A ceramic bush leads radio-frequency power through the roof of a vacuum chamber; the part wanted here holds that bush down on its O-ring and carries the 11 A return current from the roof up to a matching box. Heights are from the roof's outer face on the bush's axis: the bush is 23.4 mm across, with a collar 40 mm wide and 6 mm high that only the O-ring may load; the roof has four M4 threads, 7.5 mm deep, on a 52 mm circle; the box's flat aluminium base, with a 32 mm hole, stands on legs of its own at 15 mm and meets a spiral contact gasket, 35 mm inside and 2.5 mm thick. A slot 70 mm wide in a sheet deck surrounds it, with at least 35 mm from the axis to its ends, the air is that of a cabinet indoors, and the yearly need is 150.

The flange is both clamp and conductor, so it is turned from 6061 and left bare. At 64 mm across it keeps 3 mm from the deck, and at 15 mm high it is level with the box's legs.

The recess for the collar is 41 mm wide and 6.1 mm deep. The collar is 6 mm high, so the screws pull metal against metal, and the ceramic has 0.1 mm of freedom on its O-ring. The 24.4 mm bore clears the bush by 0.5 mm all round.

In the top face a groove 1.95 mm deep takes the spiral gasket. The box's base presses it down by 0.55 mm, or 22%, which keeps the return path closed without a screw between box and flange.

Four M4 screws sit in counterbores 9 mm deep. With 6 mm of metal under the heads, a 12 mm screw reaches 6 mm into the roof, and the heads stay 5 mm below the face on which the box comes down.

CAD program (FreeCAD, mm):

```python
"""Feed flange."""

import math
import FreeCAD as App
import Part
from FreeCAD import Vector

Z = Vector(0, 0, 1)
CLEARANCE = {3: 3.4, 4: 4.5, 5: 5.5, 6: 6.6}
COUNTERBORE = {4: 8, 5: 10, 6: 11}
GLANDS = {1.5: (2, 1.15), 2: (2.6, 1.55), 2.5: (3.2, 1.95), 3: (3.9, 2.3)}  # face grooves by cord: wide and deep
FEED_FLANGE_D = 64
FEED_H = 15
FEED_CIRCLE = 52
FEED_SINK = 9
BUSH_D = 24
COLLAR_ROOM = (41, 6.1)
RETURN_RING = (35, 2.5)  # the spiral gasket that takes the RF back from the flange to the box


def circle_of(d, start, count=4):
    return [(d / 2 * math.cos(a), d / 2 * math.sin(a)) for a in (math.radians(start + k * 360 / count) for k in range(count))]


def level(points, z):
    """Points (x, y) at one height."""
    return [Vector(u, v, z) for u, v in points]


def rods(d, places, way, length):
    return [Part.makeCylinder(d / 2, length, p, way) for p in places]


def groove(inner, outer, point, way, depth):
    return Part.makeCylinder(outer / 2, depth, point, way).cut(Part.makeCylinder(inner / 2, depth, point, way))


def gland(o_ring, point, way):
    """The face groove of an O-ring."""
    bore, cord = o_ring
    wide, deep = GLANDS[cord]
    return groove(bore, bore + 2 * wide, point, way, deep)


flange = Part.makeCylinder(FEED_FLANGE_D / 2, FEED_H)
flange = flange.makeChamfer(0.5, [e for e in flange.Edges if isinstance(e.Curve, Part.Circle)])

screws = level(circle_of(FEED_CIRCLE, 45), FEED_H)
cuts = rods(BUSH_D + 0.4, [Vector(0, 0, 0)], Z, FEED_H)
cuts += rods(COLLAR_ROOM[0], [Vector(0, 0, 0)], Z, COLLAR_ROOM[1])
cuts += rods(CLEARANCE[4], screws, -Z, FEED_H)
cuts += rods(COUNTERBORE[4], screws, -Z, FEED_SINK)
cuts.append(gland(RETURN_RING, Vector(0, 0, FEED_H), -Z))
for tool in cuts:
    flange = flange.cut(tool)

result = flange.removeSplitter()
Part.show(result)
```
